Two motors, one above and one below, sit at the end of a round carbon arm. Clamps in halves hold their mounting plates to the tube at two places, 54 mm to each side of the motor axis.

Requirements for one half:
- Tube: 35 mm outside, thin-walled, so it must not be crushed.
- Motor plate: flat, 56 mm wide, 22 mm from the tube's axis. M3 bolts pass through both plates and both halves, 22 mm to each side of the axis.
- At one of the four halves on each arm, a 3 mm pin on the centre line enters a 3.1 mm hole in the tube and sets the motors upright.
- Each motor pulls with up to 90 N. The pair must not turn on the tube under 5 N m.
- Constant vibration, outdoors.
- 320 halves a year, preferably all alike.

With 320 a year and no tooling, one plain profile that serves above and below is worth most. I mill it from 6061-T6 as a block 52 wide and 8 thick, with a half bore of 35.

Each half stops 0.25 short of the tube's axis, so the bolts close on the tube and not on metal. At 0.6 N m an M3 bolt pulls about 1 kN. Two bolts give 2 x 0.15 x 2,000 N x 17.5 mm = 10.5 N m of grip at each place, twice what the pair asks in total, and the half bores spread the pressure round the tube.

The flat top lies 22 from the axis, which leaves 4.5 over the tube. Between the bore and the bolt holes 2.8 remains.

Every half has the 2.98 mm hole for a pressed pin in its middle, though only one in four gets a pin. That keeps a single part in the bin.

The part in FreeCAD (millimetres):

```python
"""Tip clamp."""

import FreeCAD as App
import Part
from FreeCAD import Vector

CLEAR = {2.5: 2.9, 3: 3.4, 4: 4.5, 5: 5.5}
PIN_PRESS = 0.02
PINCH = 0.25  # each half of a tube clamp stops this short of the tube's axis; 0.6 N m on its M3 screws grips without crushing
ARM_D = 35
TIP_CLAMP_W = 52
TIP_CLAMP_H = 22
TIP_CLAMP_T = 8
TIP_BOLT_Y = 22
TIP_CLAMP_HOLES = {-TIP_BOLT_Y: CLEAR[3], 0: 3 - PIN_PRESS, TIP_BOLT_Y: CLEAR[3]}

width = TIP_CLAMP_W
height = TIP_CLAMP_H
thick = TIP_CLAMP_T
bore = ARM_D
holes = TIP_CLAMP_HOLES
tubes = (0,)
corner = 0.5

side = Part.makePolygon([
    Vector(-width / 2, PINCH, -thick / 2),
    Vector(width / 2, PINCH, -thick / 2),
    Vector(width / 2, height - corner, -thick / 2),
    Vector(width / 2 - corner, height, -thick / 2),
    Vector(-width / 2 + corner, height, -thick / 2),
    Vector(-width / 2, height - corner, -thick / 2),
    Vector(-width / 2, PINCH, -thick / 2),
])
part = Part.Face(side).extrude(Vector(0, 0, thick))

for x in tubes:
    part = part.cut(Part.makeCylinder(bore / 2, 2 * thick, Vector(x, 0, -thick)))

for x, d in holes.items():
    part = part.cut(Part.makeCylinder(d / 2, height, Vector(x, height, 0), Vector(0, -1, 0)))

result = part
Part.show(result)
```
